Frame of a robot hand, joining wrist and fingers. In mm from the wrist's axis and flange: x to the thumb, y to the back, z to the fingertips.
- Wrist plate, z 40: M3 from below at (x,y) (-12,9.5) (-3,9.5) (1.5,14.7) (8,13.2); 2 mm dowels (-9.2,13.8) (2.6,8.8); 5 mm hole for a 3 mm lead (-4.5,15.3).
- Four finger drives, 14 wide, backs on y 10, knuckles (x,z,lean) (24.2,122.5,0°) (4.4,130,0°) (-14.1,124.6,1°) (-33.1,117.3,2.2°). M2 from behind, (-5,-8) (5,-20) from each knuckle. Their 12 mm motors, on y 3, end 64 below it.
- Thumb housing, x 7.2–21, and bracket, x 10.9–17.5, on y 10: M2 at (x,z) (14.1,45.3) (14.1,54.5); (14.2,71.3) (14.2,76.7).
- 12 mm motor along x at y 0.5, z 49.5.
- Board 54×34, M2 (-27.5,73) (19.8,73).
- Covers: M2 behind (-17,46.3) (26.5,62) (-23.4,107) (14.2,106), in front (-21.9,74.4) (-4.4,74.4); 2.2 mm screw (14.2,112.8).
- 78 N backwards at z 196.
- 200 yearly.

The fingertip load makes 78 N × 156 mm = 12.2 N m at the wrist plate, so depth matters more than area. I mill the frame from one piece of 7075.

The motors and the thumb's bracket leave two gaps, at x -21.9 and -4.4. A rib 4 mm wide stands in each, from y -1 back to the plate, up to 15.5 mm deep. Above z 86 a finger's seat trims the one at x -21.9, to about 3.1 mm near its top, and above z 92 another takes 0.25 mm off the one at x -4.4. Elsewhere above the foot the front is cut back to y 9.5, but for a web that joins the ribs up to z 57. The thumb side has no room for a third rib, so the frame round the board carries the index finger.

The foot reaches back to y 17.6. Tipping about that edge, the load puts about 620 N on each of the two front M3 screws. A round saddle clears the crosswise motor by 0.3 mm. It cuts ribs and web back to y 6.8, so at z 49.5 they are only 7.7 mm deep. The load still makes 11.4 N m there: about 60 MPa with the lead slot taken off, where 7075-T6 yields at about 500.

Finger, housing and bracket seats all lie at y 10 and are milled from the front, so the thumb's two bearings line up. The board lies in a recess behind, on posts 1 mm high, with slots through the plate for leads.

CAD program (CadQuery, mm):

```python
"""Chassis."""

import math
import cadquery as cq

PITCH = {2: 0.4, 3: 0.5}
LEAD_IN = 0.3  # at the mouths of the dowel holes
PLATFORM_Z = 40
FOOT_SCREWS, FOOT_PINS = [(-12, 9.5), (-3, 9.5), (1.5, 14.7), (8, 13.2)], [(-9.2, 13.8), (2.6, 8.8)]
LEAD_HOLE, LEAD_HOLE_D = (-4.5, 15.3), 5
KNUCKLE_Y = 3
FINGERS = {"index": (24.2, 122.5, 0, 1, 42.5), "middle": (4.4, 130, 0, 62, 46.5), "ring": (-14.1, 124.6, 1, 55, 42.5), "little": (-33.1, 117.3, 2.2, 60, 36.5)}
PIN_SEAT = 2
BASE_W = 14
BASE_BACK = 7
BASE_END = -32.2
FLANGE_PLATE = 1.5
MOTOR_Z = BASE_END - FLANGE_PLATE
BASE_SCREWS = [(-5, -8), (5, -20)]
THUMB_AXIS = (17.5, -13)
WORM_Z = 49.5
WORM_FACE = -10.3
HOUSING_TOP = 56.5
BRACKET_Z = 74
BRACKET_TOP = 79
RIB_Y = -1
FOOT_Y = 4.5
PLATE_Y = 9.5
SEAT_Y = KNUCKLE_Y + BASE_BACK
RECESS_Y = 12.5
CHASSIS_BACK = 14.5
BOARD_Y = 13.5
CHASSIS_EDGE = [(-15, 40, 0), (15, 40, 0), (15, 42, 1.6), (22, 46.8, 3), (29, 58, 5), (30, 93, 5), (31.8, 98, 3), (31.8, 104.5, 3), (27, 118, 3), (15, 118, 2), (11.5, 125, 2),
                (-4, 125, 2), (-7, 120.3, 2), (-22.5, 120.1, 2), (-25.5, 113, 2), (-40.5, 112, 2.6), (-40.5, 103, 5), (-34, 80, 9), (-31, 68, 4), (-23.9, 60, 6), (-23.9, 48.3, 3), (-15, 42, 1.6)]
CHASSIS_WINDOWS = [(-16.5, 50.5, -11.5, 59), (-1.8, 49.5, 5, 62), (11.6, 89, 16.8, 99), (-19.3, 63, -7, 85), (-1, 68, 7, 87)]  # the first three are for leads
BOARD_RECESS = [(-50, 50, 0), (-27, 50, 0), (-21, 55.3, 3), (10.8, 55.3, 0.5), (10.8, 51.2, 3.2), (17.4, 51.2, 3.2), (17.4, 55.3, 0.5), (23.8, 55.3, 2.2),
                (23.8, 67, 3), (25.6, 73, 6), (23.8, 79, 3), (23.8, 94.5, 4.2), (-30, 94.5, 4.2), (-36, 105, 4.2), (-50, 105, 0)]
FOOT_TOP, WEB_TOP, MOTOR_RELIEF, SADDLE_D, HEEL_W, HEEL_Y = 48, 57, 6.8, 16, 22, 17.6
RIBS_X, RIBS_TOP, CHASSIS_RIB, BRIDGE_Z, GAP_X = (-21.9, -4.4), (105, 112), 4, 74.4, 14.2
HOUSING_SEAT, BRACKET_SEAT, SEAT_FIT = (THUMB_AXIS[0] + WORM_FACE, 21), (GAP_X - 3.3, GAP_X + 3.3), 0.015
HOUSING_SCREWS, BRACKET_SCREWS = [(14.1, 45.3), (14.1, 54.5)], [(GAP_X, 71.3), (GAP_X, 76.7)]
BOARD_SCREWS = [(-27.5, 73), (19.8, 73)]
BACK_SCREWS, KNUCKLE_SCREW = [(-17, 46.3), (26.5, 62), (-23.4, 107), (GAP_X, 106)], (GAP_X, CHASSIS_BACK - 1, 112.8)


def rounded(corners, workplane, radius=0):
    """A polygon of corners (u, v) or (u, v, radius)."""
    points, bends = [cq.Vector(c[0], c[1], 0) for c in corners], []
    for k, p in enumerate(points):
        r = corners[k][2] if len(corners[k]) > 2 else radius
        if r:
            a, b = ((q - p).normalized() for q in (points[k - 1], points[(k + 1) % len(points)]))
            half = a.getAngle(b) / 2
            reach = r / math.tan(half)
            bends.append((p + a * reach, p + (a + b).normalized() * (r / math.sin(half) - r), p + b * reach))
        else:
            bends.append((p, p, p))
    here = bends[0][2]
    outline = workplane.moveTo(here.x, here.y)
    for start, middle, end in bends[1:] + bends[:1]:
        if (start - here).Length > 1e-6:
            outline = outline.lineTo(start.x, start.y)
        if (end - start).Length > 1e-6:
            outline = outline.threePointArc((middle.x, middle.y), (end.x, end.y))
        here = end
    return outline.close()


def rectangle(u0, v0, u1, v1, workplane, radius=0):
    return rounded([(u0, v0), (u1, v0), (u1, v1), (u0, v1)], workplane, radius)


def front(y):
    """The plane at that y, for outlines in (x, z); it faces -y."""
    return cq.Workplane("XZ", origin=(0, y, 0))


def back(y):
    """The plane at that y, for points in (z, x); it faces +y."""
    return cq.Workplane("ZX", origin=(0, y, 0))


def block(x0, x1, y0, y1, z0, z1):
    return cq.Workplane("XY").box(x1 - x0, y1 - y0, z1 - z0, centered=False).translate((x0, y0, z0))


def tapped(part, workplane, points, d, depth):
    """Blind threads, drilled three pitches deeper."""
    return (
        part.copyWorkplane(workplane)
        .pushPoints(points).hole(d, depth)
        .pushPoints(points).hole(d - PITCH[d], depth + 3 * PITCH[d])
    )


def countersunk(part, y, places, depth, d=2.2, mouth=4.5):
    """As given, for ISO 10642 M2 screws."""
    return part.copyWorkplane(back(y)).pushPoints([(z, x) for x, z in places]).cskHole(d, mouth, 90, depth)


def knuckle(finger):
    """The seat of a finger's base, in line with the finger."""
    x, z, fan = FINGERS[finger][:3]
    return cq.Workplane("XZ", origin=(x, SEAT_Y, z)).transformed(rotate=(0, 0, fan))


def chassis_screws():
    """The heads of the countersunk screws: the long ones in the frame, and the short ones under the board."""
    bases = [(p.x, p.z) for finger in FINGERS for at in BASE_SCREWS for p in [knuckle(finger).plane.toWorldCoords(at)]]
    return (CHASSIS_BACK, bases + HOUSING_SCREWS[:1]), (RECESS_Y, HOUSING_SCREWS[1:] + BRACKET_SCREWS)


(a, b), (c, d) = ((x - CHASSIS_RIB / 2, x + CHASSIS_RIB / 2) for x in RIBS_X)
(left, right), lead_x, depth = RIBS_TOP, LEAD_HOLE[0], CHASSIS_BACK - RIB_Y
chassis = rounded(CHASSIS_EDGE, front(RIB_Y)).extrude(-depth)

# In front all but the foot and the ribs is thinned to the plate; a saddle takes the thumb's rotation motor
field = [(-50, 30), (a, 30), (a, left, 1.9), (b, left, 1.9), (b, WEB_TOP, 2.2), (c, WEB_TOP, 2.2), (c, right, 1.9), (d, right, 1.9), (d, FOOT_TOP, 2.2), (4.6, FOOT_TOP, 1), (4.6, 30), (50, 30), (50, 140), (-50, 140)]
chassis = (
    chassis.cut(rounded(field, front(RIB_Y)).extrude(RIB_Y - PLATE_Y))
    .cut(block(a, 10, RIB_Y, FOOT_Y, 30, WORM_Z + 2))
    .cut(block(b, c, RIB_Y, FOOT_Y, WORM_Z, WEB_TOP + 5))
    .cut(cq.Workplane("YZ", origin=(-30, MOTOR_RELIEF - SADDLE_D / 2, WORM_Z)).circle(SADDLE_D / 2).extrude(40))
    .cut(rounded(BOARD_RECESS, front(RECESS_Y)).extrude(-3))
)

# The heel widens the foot, and is notched for the supply lead
for x0, x1 in ((-HEEL_W / 2, lead_x - LEAD_HOLE_D / 2), (lead_x + LEAD_HOLE_D / 2, HEEL_W / 2)):
    chassis = chassis.union(block(x0, x1, CHASSIS_BACK, HEEL_Y, PLATFORM_Z, FOOT_TOP))
chassis = chassis.cut(block(lead_x - LEAD_HOLE_D / 2, lead_x + LEAD_HOLE_D / 2, RECESS_Y + 1, HEEL_Y, PLATFORM_Z, FOOT_TOP))

for (x0, x1), z0, z1 in ((HOUSING_SEAT, PLATFORM_Z - 2, HOUSING_TOP + 1.7), (BRACKET_SEAT, BRACKET_Z - 6.7, BRACKET_TOP + 1.7)):
    chassis = chassis.cut(rectangle(x0 - SEAT_FIT, z0, x1 + SEAT_FIT, z1, front(PLATE_Y), 1.6).extrude(PLATE_Y - SEAT_Y))
for finger in FINGERS:
    chassis = chassis.cut(rectangle(-BASE_W / 2 - 0.05, MOTOR_Z - 4.7, BASE_W / 2 + 0.05, 9, knuckle(finger), 3).extrude(depth))
    chassis = chassis.cut(rectangle(-1.9, -24, 1.9, -11.5, knuckle(finger), 1.9).extrude(-depth))
for x0, z0, x1, z1 in CHASSIS_WINDOWS:
    chassis = chassis.cut(rectangle(x0, z0, x1, z1, front(RIB_Y), min((x1 - x0) / 2, 4.2)).extrude(-depth))

chassis = chassis.union(front(RECESS_Y).pushPoints(BOARD_SCREWS).circle(4.6 / 2).extrude(RECESS_Y - BOARD_Y))
chassis = chassis.cut(front(CHASSIS_BACK).pushPoints(BOARD_SCREWS + BACK_SCREWS).circle(2 / 2).extrude(depth))
chassis = tapped(chassis, front(RIB_Y), [(x, BRIDGE_Z) for x in RIBS_X], 2, 4.6)
for y, places in chassis_screws():
    chassis = countersunk(chassis, y, places, 6)

x, y, z = KNUCKLE_SCREW
chassis = chassis.cut(front(y).center(x, z).circle(4.6 / 2).extrude(-2))
chassis = chassis.cut(front(y).center(x, z).circle(2.4 / 2).extrude(5))

# The underside of the foot, for points in (y, x)
foot = cq.Workplane("YX", origin=(0, 0, PLATFORM_Z))
pins = [(y, x) for x, y in FOOT_PINS]
chassis = tapped(chassis, foot, [(y, x) for x, y in FOOT_SCREWS], 3, 5.8)
chassis = (
    chassis.copyWorkplane(foot)
    .pushPoints(pins).cskHole(PIN_SEAT, PIN_SEAT + 2 * LEAD_IN, 90, 3.5)
    .pushPoints(pins).hole(1.8, 4.2)
)

result = chassis
```
